Each end of a stainless stripwound conduit, 45 mm outside and 32 mm inside, needs a firm termination that can be taken out of its fitting. The fitting has a socket 45.5 mm in diameter and 45 mm deep, and behind the socket's floor its bore narrows to 26.5 mm. Two opposed M5 screws enter it radially, 21 mm from its mouth. A pressure hose, 23 mm across its crimped end, slides inside the conduit in a polyethylene liner, and its thrust pulls the conduit out of the fitting with up to 1090 N, where the hose's drive slips. The fitting is screwed onto its machine while the conduit keeps still. There is water and grit about, and the yearly need is 100.

A stripwound conduit can't be threaded or clamped hard without opening its windings, so I weld it into a solid end piece. That calls for stainless steel, here 304, turned from tube. The polyethylene liner would melt at about 130 °C, so both end pieces are welded to the bare conduit. A liner 31.5 mm outside and 27.5 mm inside then slides in through them, and the fittings' narrower bores keep it there.

The conduit's end sits in a cup 8 mm deep and 45.3 mm wide, inside a 50 mm collar that gives the weld an edge. The bore continues at 32 mm, so the liner runs on through it and the sliding hose meets no step. The 45 mm shank reaches the socket's floor just before the collar meets the mouth, which leaves 0.5 mm there.

The screws stand in a groove 6 mm wide and 3 mm deep. Because it runs right round, the fitting can be screwed home at any angle and locked afterwards. Under the groove the tube is 39 mm outside and 32 mm inside, 390 mm², so 1090 N causes only 2.8 MPa.

The part in OpenSCAD (millimetres):

```openscad
// Conduit sleeve, as it sits in its fitting, the ferrule: the socket's floor lies at z = 40 and its mouth at z = 85.

$fn = 96;

conduit_d = 45;  // stripwound, with a polyethylene liner
conduit_bore = 32;
ferrule_l = 85;
ferrule_socket = 45;
ferrule_screw_z = 64;
ferrule_floor = ferrule_l - ferrule_socket;

// each end of a conduit is welded into a sleeve, and two screws stand in its groove
sleeve_groove = [39, 6];   // diameter, width
sleeve_collar = [50, 12];  // diameter, length
sleeve_cup = 8;

sleeve_end = ferrule_l + sleeve_collar[1];

r = conduit_d / 2;
bore = conduit_bore / 2;
cup = conduit_d / 2 + 0.15;
collar = sleeve_collar[0] / 2;
d = sleeve_groove[0];
w = sleeve_groove[1];
z = ferrule_screw_z;

module sleeve() {
    rotate_extrude()
        polygon([
            [bore, ferrule_floor],
            [r - 1, ferrule_floor],
            [r, ferrule_floor + 1],
            [r, z - w / 2],
            [d / 2, z - w / 2],
            [d / 2, z + w / 2],
            [r, z + w / 2],
            [r, ferrule_l + 0.5],
            [collar, ferrule_l + 0.5],
            [collar, sleeve_end],
            [cup, sleeve_end],
            [cup, sleeve_end - sleeve_cup],
            [bore, sleeve_end - sleeve_cup]
        ]);
}

sleeve();
```
